Five members cross the frame of a 5 t transfer cart, directly under its deck. Four of them pass the wheel loads to two lengthwise beams, and the fifth, in the middle, shares the battery with one neighbour. One design must serve all five places; 300 are needed a year.

Sideways positions are from the cart's centre line:
- The lengthwise beams' inner faces lie at 725 mm, their middles at 795.
- Two members share a wheel's 30 kN, which acts at 485 mm.
- Wheel units fit between two members 460 mm apart, whose facing sides must be flat.
- A 400 kg battery hangs from below between two neighbouring members, on three M12 bolts each, at 302, 462 and 622 mm to the left. The bolts lie 32 mm from the edge of the battery's opening.
- Cables pass lengthwise in grommets for 40 mm holes, 42 mm under the deck, at 140, 450 and 520 mm on both sides.

One side has to be flat for the wheel units and the other has to offer a ledge for the battery, and a channel has both. I use 160 x 65 mm with 8 mm walls, in S235, sawn to 1,450 mm so that it butts between the lengthwise beams.

The worst moment is 15 kN × (795 − 485) mm = 4.65 kN m. Near that place a cable hole and a bolt hole fall together, which leaves a modulus of about 83 cm³ and a stress of 56 MPa.

The six 40 mm cable holes go through the web. The 13.5 mm bolt holes go through the lower flange, 33 mm from the channel's back. The battery hangs on the left only, but its two members face each other, so one of them is turned end for end. I therefore drill the three bolt holes on both sides of the middle. The spare holes cost little, and a single drilling pattern covers all five places.

The model, in FreeCAD:

```python
"""Cross beam, with the deck toward -y and the battery toward +y."""

import FreeCAD as App
import Part
from FreeCAD import Vector

DECK_H = 600
DECK_T = 8
UNDER_DECK = DECK_H - DECK_T
HATCH_X = -462
BEAM_IN = 725
CROSS_H, CROSS_FLANGE, CROSS_T = 160, 65, 8
UNDER_CROSS = UNDER_DECK - CROSS_H
GROMMET_HOLE = 40
WAY_Z, WAY_X, WAY_SPREAD = 550, 140, 35  # cable ways through the web; the height is from the floor
DRIVE_X = 485
TRAY_BOLT_PITCH = 160
TRAY_BOLT_IN = 32  # from the tip of a cross beam's flange
CLEAR = {3: 3.4, 4: 4.5, 5: 5.5, 6: 6.6, 8: 9, 10: 11, 12: 13.5, 16: 18}
CROSS_WAYS = [Vector(side * x, UNDER_CROSS + CROSS_H / 2 - WAY_Z, 0) for side in (-1, 1) for x in (WAY_X, DRIVE_X - WAY_SPREAD, DRIVE_X + WAY_SPREAD)]
TRAY_BOLTS_X = [HATCH_X + k * TRAY_BOLT_PITCH for k in (-1, 0, 1)]
CROSS_BOLTS = [Vector(side * x, CROSS_H / 2, CROSS_FLANGE - TRAY_BOLT_IN) for side in (-1, 1) for x in TRAY_BOLTS_X]


def channel_section(height, flange, wall):
    """Across x, with its back on z = 0 and its flanges toward +z."""
    outer = height / 2
    inner = outer - wall
    points = [
        (-outer, 0),
        (outer, 0),
        (outer, flange),
        (inner, flange),
        (inner, wall),
        (-inner, wall),
        (-inner, flange),
        (-outer, flange),
        (-outer, 0),
    ]
    return Part.Face(Part.makePolygon([Vector(0, y, z) for y, z in points]))


section = channel_section(CROSS_H, CROSS_FLANGE, CROSS_T)
beam = section.translated(Vector(-BEAM_IN, 0, 0)).extrude(Vector(2 * BEAM_IN, 0, 0))

holes = [Part.makeCylinder(GROMMET_HOLE / 2, 2 * CROSS_T, point) for point in CROSS_WAYS]
holes += [Part.makeCylinder(CLEAR[12] / 2, 2 * CROSS_T, point, Vector(0, -1, 0)) for point in CROSS_BOLTS]

result = beam.cut(holes)
Part.show(result)
```
